One of two side plates that hang a drone's landing leg from a metal block under the hub; this one has no servo on it. Put the origin at the leg's pivot, X outward, Y up.

The pivot is a 4 mm hardened pin. The block's side face reaches from X −7.5 to 30.5 and from Y 34.1 to 46.1, where the hub's plate begins. At Y 40.1 it has 3 mm dowels at X −2.5 and 25.5, and M3 threads at X 4.5 and 18.5. The pivot must line up with that of the opposite plate. At X 20.5, Y 18 a fitter must reach a small socket screw behind the plate with its key.

A hard landing pulls the pivot down and away from the block with 750 N on this plate. Outdoors, dry. Make 2,000 a year.

The landing pulls this plate along its own plane, so a flat sheet is enough. I laser cut it from 2 mm aluminium, and ream the holes that set position.

The pin bears on 4 × 2 = 8 mm², so 750 N gives 94 MPa, which 6061-T6 takes with room to spare. About 5 mm of metal stays round the pivot hole at the nearest edges.

Two 3.1 mm holes fit over the dowels and place the pivot; the two screws, in 3.4 mm holes, only clamp. Pivot and dowel holes come from one set-up, so that both plates of a pair agree.

The outline covers the block's face, stops 0.5 mm under the hub's plate so that it can't hold the block off it, and narrows down to the pivot. A 7 mm hole at X 20.5, Y 18 lets the key through, in a part of the plate that is over 30 mm wide. Corners are rounded 3 mm, and the plate is anodised black.

The part in CadQuery (millimetres):

```python
"""Plain cheek."""

import math
import cadquery as cq

ARM_Z = 317
PLATE_T = 2
M3_CLEAR = 3.4
PIVOT_DROP = 13
PIN_D = 4
HINGE_LOW = -6
PIVOT_Z = ARM_Z - PIVOT_DROP
FLOOR_Z = PIVOT_Z + HINGE_LOW
BELLY_Z = FLOOR_Z - PLATE_T
SPLAY = 34
LEG_L = 287
CAP_D = 24
LEG_Z = CAP_D / 2 + LEG_L * math.cos(math.radians(SPLAY))
CRANK_X = 20.5
CRANK_Z = 18
BLOCK_IN = -7.5
BLOCK_OUT = 30.5
BLOCK_H = 12
BLOCK_TOP = BELLY_Z - LEG_Z
CHEEK_SCREWS = [(x, BLOCK_TOP - BLOCK_H / 2) for x in (4.5, 18.5)]
CHEEK_DOWELS = [(x, BLOCK_TOP - BLOCK_H / 2) for x in (-2.5, 25.5)]  # they set the two pivot holes in line
CHEEK_DOWEL_HOLE = 3.1


def rounded(corners, radius):
    """A polygon with all its corners rounded."""
    return cq.Sketch().polygon(corners + corners[:1]).vertices().fillet(radius).reset()


def retract_cheek(corners, holes, window=None):
    """Two dowels place it on the block."""
    outline = rounded(corners, 3)
    cheek = (
        cq.Workplane("XY")
        .placeSketch(outline)
        .extrude(PLATE_T)
        .faces(">Z")
        .workplane(origin=(0, 0, 0))
        .hole(PIN_D)
        .pushPoints(CHEEK_DOWELS)
        .hole(CHEEK_DOWEL_HOLE)
        .pushPoints(CHEEK_SCREWS + holes)
        .hole(M3_CLEAR)
    )
    if window is not None:
        cheek = cheek.cut(window)
    return cheek


window = cq.Workplane("XY").moveTo(CRANK_X, CRANK_Z).circle(3.5).extrude(PLATE_T)  # for the key of the crank's screw

result = retract_cheek([(-6, -7), (16, -7), (BLOCK_OUT, 22), (BLOCK_OUT, BLOCK_TOP - 0.5), (BLOCK_IN, BLOCK_TOP - 0.5), (BLOCK_IN, 4)], [], window)
```
